Under this cover sit the servo drives of a blasting robot, and grit must not reach them. Fitters take it off by hand.
- Hood below it: 1,100 wide, with front and rear faces 480 apart. The side walls end at the lid's underside. The front and rear faces, with their corners, end 4 mm lower, to clear the lid's bends.
- M5 nuts, 16 mm below that underside: nine in front at 125 pitch, from x = −500 to 500; four behind at x = −500, −250, 0 and 250.
- A tub with an open rim, x = −503 to 133 and 45 to 466 behind the hood's front face, stands 8 mm below the underside. It is sealed with a 12 mm thick foam strip stuck to the lid.
- It needs an earth stud M6 at x = −20, 330 behind the front face.
- Bare hands, falling grit, occasional knocks.
- Two a year.

The foam has to be squeezed from 12 to 8 mm all round the tub, so the lid must stay flat and be held down along its length. I use 3 mm S235 with the front and rear edges turned down to 28 mm. These lips stiffen the long span, shed grit past the joint, and carry the screws on vertical faces where grit doesn't settle in their heads.

The lips go outside the hood's faces. With 480 mm between them for 480 mm of hood there would be no play, and a hood welded slightly too deep would keep the lid off. So the rear lip stands 0.5 mm further back: there are 480.5 mm between the lips, and the lid is 486.5 mm deep overall. That suits a hood of just 480 mm, and welding can shift its depth by more than the play. Each welded hood is therefore measured before its lid is cut, and the space between the lips is made 0.5 mm wider than it. The two ends stay flat and lie on the side walls. That leaves two bends and no corners to weld.

The screw holes are 5.5 mm and sit 19 mm below the lid's top. A 6 mm hole takes the earth stud, so the lid is bonded even where the screws sit on scale. The sheet is laser-cut and folded, then its cut edges are broken by 0.3 mm with a hand tool, because people lift it by them.

The part in FreeCAD (millimetres):

```python
"""Lid. x = 0 is the hood's middle, y = 0 its front face and z = 0 the lid's top."""

import FreeCAD as App
import Part
from FreeCAD import Vector

CLEAR = {3: 3.4, 4: 4.5, 5: 5.5, 6: 6.6, 8: 9, 10: 11, 12: 13.5}
EDGE_BREAK = 0.3  # on the cut edges of sheets that a hand meets; holes for screws and clinch nuts stay square
HALF = 550
SHEET = 3
BEND_R = 3
NEAR_DEPTH, NEAR_TOP, LID_EDGE = 480, 615, 28  # the depth is the welded hood's: measure it before cutting the sheet
LID_PLAY = 0.5  # between the hood and the rear lip
LID_SCREW_X, LID_SCREW_Z = [-500 + 125 * k for k in range(9)], NEAR_TOP - 19
LID_BACK_SCREW_X = LID_SCREW_X[:7:2]
LID_EARTH = (-20, 330)


def holes(shape, points, d, depth, way):
    """Plain holes from a face into the piece."""
    return shape.cut([Part.makeCylinder(d / 2, depth, p, way) for p in points])


def rounded_block(y0, y1, z1, r):
    """A block over the lid's whole width, with its two long top edges rounded."""
    block = Part.makeBox(2 * HALF, y1 - y0, z1 + LID_EDGE, Vector(-HALF, y0, -LID_EDGE))
    long_top = [e for e in block.Edges
                if abs(e.CenterOfMass.z - z1) < 1e-3 and abs(e.Length - 2 * HALF) < 1e-3]
    return block.makeFillet(r, long_top)


def break_edges(sheet, t, size):
    """Both sides of a sheet, round its outline."""
    rims = []
    for e in sheet.Edges:
        c = e.CenterOfMass
        at_rim = abs(abs(c.x) - HALF) < 1e-3 or abs(c.z + LID_EDGE) < 1e-3
        if at_rim and e.Length > t + 0.1:  # the short edges across the thickness stay square
            rims.append(e)
    return sheet.makeChamfer(size, rims)


back = NEAR_DEPTH + LID_PLAY  # the rear lip's inner face

lid = rounded_block(-SHEET, back + SHEET, 0, BEND_R + SHEET).cut(rounded_block(0, back, -SHEET, BEND_R))
lid = break_edges(lid, SHEET, EDGE_BREAK)

screw_z = LID_SCREW_Z - NEAR_TOP
lid = holes(lid, [Vector(x, -SHEET, screw_z) for x in LID_SCREW_X], CLEAR[5], SHEET, Vector(0, 1, 0))
lid = holes(lid, [Vector(x, back, screw_z) for x in LID_BACK_SCREW_X], CLEAR[5], SHEET, Vector(0, 1, 0))
lid = holes(lid, [Vector(*LID_EARTH, 0)], 6, SHEET, Vector(0, 0, -1))

result = lid
Part.show(result)
```
